- Carries one brushless motor on the front of an airplane's nacelle, and comes off with it for service.
- Datum: motor axis. Up is away from the ground.
- Motor base: 20 mm across, four M2 threads on a 12 mm circle, at 45° to upright; screws 4 mm long from behind, into a base 2.5 mm thick.
- Owners may fit a larger motor with the usual M3 cross, 16 × 19 mm.
- Housing behind: 25 mm bore, and pilots for 2.2 mm screws at (±18, 0) and (±7.5, −13.5).
- Three motor wires, 1.2 mm each, must pass to the rear without being unsoldered.
- Pull 7 N, torque 0.064 N m, vibration at 25,000 rpm, and a hot motor base.
- 12,000 a year.

A warm motor that vibrates would slowly loosen in plain nylon, so I use PA6 with 30 % glass, moulded as a flat plate. At 2 mm thick it leaves the M2 × 4 screws 2 mm of thread in the motor base.

The plate is a 32 mm disc, which covers the 25 mm bore, with two side ears and two lower lugs around the housing screws. The holes there are 2.4 mm. Fillets of 2 mm join ears and lugs to the disc.

Torque is no problem: 0.064 N m over four screws at 6 mm radius is 2.7 N each.

Four slots, 3.2 mm wide, span the 16 and 19 mm hole circles, so an M3 motor fits either way round. The lowest slot is open to the rim. The soldered wires are laid in from the side; in exchange, a larger motor's fourth screw clamps in an open slot.

That screw also takes the wires' place. Its 5.5 mm head reaches 10.75 or 12.25 mm from the axis, depending on which way round the motor sits, and the housing's bore ends at 12.5 mm. The 1.75 or 0.25 mm between them is no safe way to the rear for three wires. So a larger motor's wires have a second open slot, halfway between the top slot and a side slot: 4 mm wide, from a round end 9 mm off the axis out to the rim. Within the bore it is 3.5 mm deep, and three wires of 1.2 mm side by side take 3.6 mm of its width. It leaves 1.9 mm of plate to the nearest M2 hole.

CAD program (FreeCAD, mm):

```python
"""Firewall."""

import math
import FreeCAD as App
import Part
from FreeCAD import Vector

FIREWALL_T = 2
FIREWALL_R, EAR_X, EAR_R, LUG, LUG_R = 16, 18, 3.4, (7.5, -13.5), 2.5
FIREWALL_SCREWS = [(EAR_X, 0), (-EAR_X, 0), LUG, (-LUG[0], LUG[1])]
MOTOR_PCD = 12
WIRE_SLOT = 3.2  # the motor's wires are laid into the firewall's lowest slot from the rim
BIG_WIRE_SLOT, BIG_WIRE_FROM = 4, 9  # a larger motor's fourth screw fills that slot, so its wires have their own; width, and start off the axis


def disc(r, x=0, y=0):
    return Part.makeCylinder(r, FIREWALL_T, Vector(x, y, -FIREWALL_T))


def slot(start, end, width, angle):
    """A radial slot; start and end are the centres of its round ends, off the axis."""
    r, z = width / 2, -FIREWALL_T
    wire = Part.Wire([
        Part.LineSegment(Vector(start, -r, z), Vector(end, -r, z)).toShape(),
        Part.Arc(Vector(end, -r, z), Vector(end + r, 0, z), Vector(end, r, z)).toShape(),
        Part.LineSegment(Vector(end, r, z), Vector(start, r, z)).toShape(),
        Part.Arc(Vector(start, r, z), Vector(start - r, 0, z), Vector(start, -r, z)).toShape(),
    ])
    solid = Part.Face(wire).extrude(Vector(0, 0, FIREWALL_T))
    return solid.rotated(Vector(0, 0, 0), Vector(0, 0, 1), angle)


ears = [disc(EAR_R, x, y) for x, y in FIREWALL_SCREWS[:2]]
lugs = [disc(LUG_R + 0.4, x, y) for x, y in FIREWALL_SCREWS[2:]]
firewall = disc(FIREWALL_R).multiFuse(ears + lugs).removeSplitter()
corners = [e for e in firewall.Edges
           if e.BoundBox.ZLength > FIREWALL_T / 2
           and abs(math.hypot(e.CenterOfMass.x, e.CenterOfMass.y) - FIREWALL_R) < 0.01]
firewall = firewall.makeFillet(2, corners)

cuts = [disc(1.2, x, y) for x, y in FIREWALL_SCREWS]
for angle in (45, 135, 225, 315):
    a = math.radians(angle)
    cuts.append(disc(1.1, MOTOR_PCD / 2 * math.cos(a), MOTOR_PCD / 2 * math.sin(a)))
for angle in (0, 90, 180):  # the M3 cross of 16 x 19 of a 2206 motor
    cuts.append(slot(8.75 - 0.75, 8.75 + 0.75, WIRE_SLOT, angle))
cuts.append(slot(8.75 - 0.75, FIREWALL_R + WIRE_SLOT, WIRE_SLOT, 270))
cuts.append(slot(BIG_WIRE_FROM + BIG_WIRE_SLOT / 2, BIG_WIRE_FROM + FIREWALL_R - BIG_WIRE_SLOT / 2,
                 BIG_WIRE_SLOT, 45))  # it runs out through the rim
cuts.append(disc(2.5))

result = firewall.cut(cuts).removeSplitter()
Part.show(result)
```
